The rotor of a motor with 50 pole pairs carries four toothed cups, each 10.5 mm long and made of 21 flat sheets, 20 of them this one. Inside a 32 mm stator bore with teeth at 7.2 degrees it must keep a gap of 0.075 mm, and it slides on a 10.97 mm shaft with one keyway, 3 mm wide and with its floor 4.4 mm from the axis. Two of the cups must stand exactly half a tooth, 3.6 degrees, off the other two; the motor's field alternates at 1,250 Hz, and 400,000 sheets are needed a year.

The half-tooth offset could take two different sheets or two keyways. I get it from one sheet: its key stands a quarter pitch, 1.8 degrees, from a tooth. Turn a finished cup over and that becomes 1.8 degrees the other way, which makes 3.6 between the two. One die and one keyway then serve all four cups.

The sheet is 0.5 mm M400-50A, stamped, with the rim ground to 31.85 mm once the rotor is built. It has 50 teeth, with gaps 1.2 mm wide at the rim, 0.7 mm at the floor and 1.25 mm deep. The tapered gap gives each tooth a broader root.

The hole is 11 mm, which leaves 0.03 mm on the seat for bonding. The key is 2.98 mm wide, and its tip stays 0.2 mm off the keyway's floor, so only its flanks locate. Five half-sheared pegs on a 10 mm radius lock the sheets; they stand ten teeth apart, so the teeth stay in line.

The model, in CadQuery:

```python
"""Rotor lamination."""

import cadquery as cq

SHEET = 0.5
BORE, AIR_GAP = 32, 0.075
ROTOR_TEETH = 50
TOOTH_PITCH = 360 / ROTOR_TEETH
GAP_W, GAP_FLOOR, GAP_DEPTH = 1.2, 0.7, 1.25  # between the trapezoidal teeth of stator and rotor
DIMPLE_D, DIMPLE_H, DIMPLE_GRIP = 2, 0.25, 0.02  # half-sheared pegs that lock each sheet into the next
ROTOR_DIMPLE_R, ROTOR_DIMPLES = 10, 5  # ten teeth apart, so that the teeth of any two locked sheets are in line
ROTOR_D = BORE - 2 * AIR_GAP
ROTOR_HOLE = 11
KEYWAY_W = 3
KEY_PLAY = 0.02
KEY_TIP = 4.6
KEY_R = 0.25
KEY_TURN = TOOTH_PITCH / 4  # from each sheet's key to a tooth, so that a cup that is turned over stands half a tooth off


def tooth_gap(rim, way):
    """The gap on +x between two teeth; it runs from the rim outward (way 1) or inward (way -1), and starts a little clear of it."""
    clear = 0.25
    half = GAP_W / 2 + clear * (GAP_W - GAP_FLOOR) / 2 / GAP_DEPTH
    return [(rim - way * clear, -half), (rim + way * GAP_DEPTH, -GAP_FLOOR / 2), (rim + way * GAP_DEPTH, GAP_FLOOR / 2), (rim - way * clear, half)]


def make_key():
    """The key that each rotor sheet has in its hole, on +x."""
    return (
        cq.Workplane("XY")
        .box(ROTOR_HOLE / 2, KEYWAY_W - KEY_PLAY, SHEET, centered=(False, True, False))
        .edges("|Z and <X")
        .fillet(KEY_R)
        .translate((KEY_TIP, 0, 0))
    )


gap = cq.Workplane("XY").polyline(tooth_gap(ROTOR_D / 2, -1)).close().extrude(SHEET).val()

plain = (
    cq.Workplane("XY")
    .circle(ROTOR_D / 2)
    .circle(ROTOR_HOLE / 2)
    .extrude(SHEET)
    .union(make_key())
    .polarArray(0, KEY_TURN + TOOTH_PITCH / 2, 360, ROTOR_TEETH)
    .eachpoint(lambda loc: gap.moved(loc), combine="cut")
)

result = (
    plain
    .polarArray(ROTOR_DIMPLE_R, 0, 360, ROTOR_DIMPLES)
    .circle((DIMPLE_D + DIMPLE_GRIP) / 2)
    .extrude(SHEET + DIMPLE_H)
    .polarArray(ROTOR_DIMPLE_R, 0, 360, ROTOR_DIMPLES)
    .circle(DIMPLE_D / 2)
    .cutBlind(DIMPLE_H)
)
```
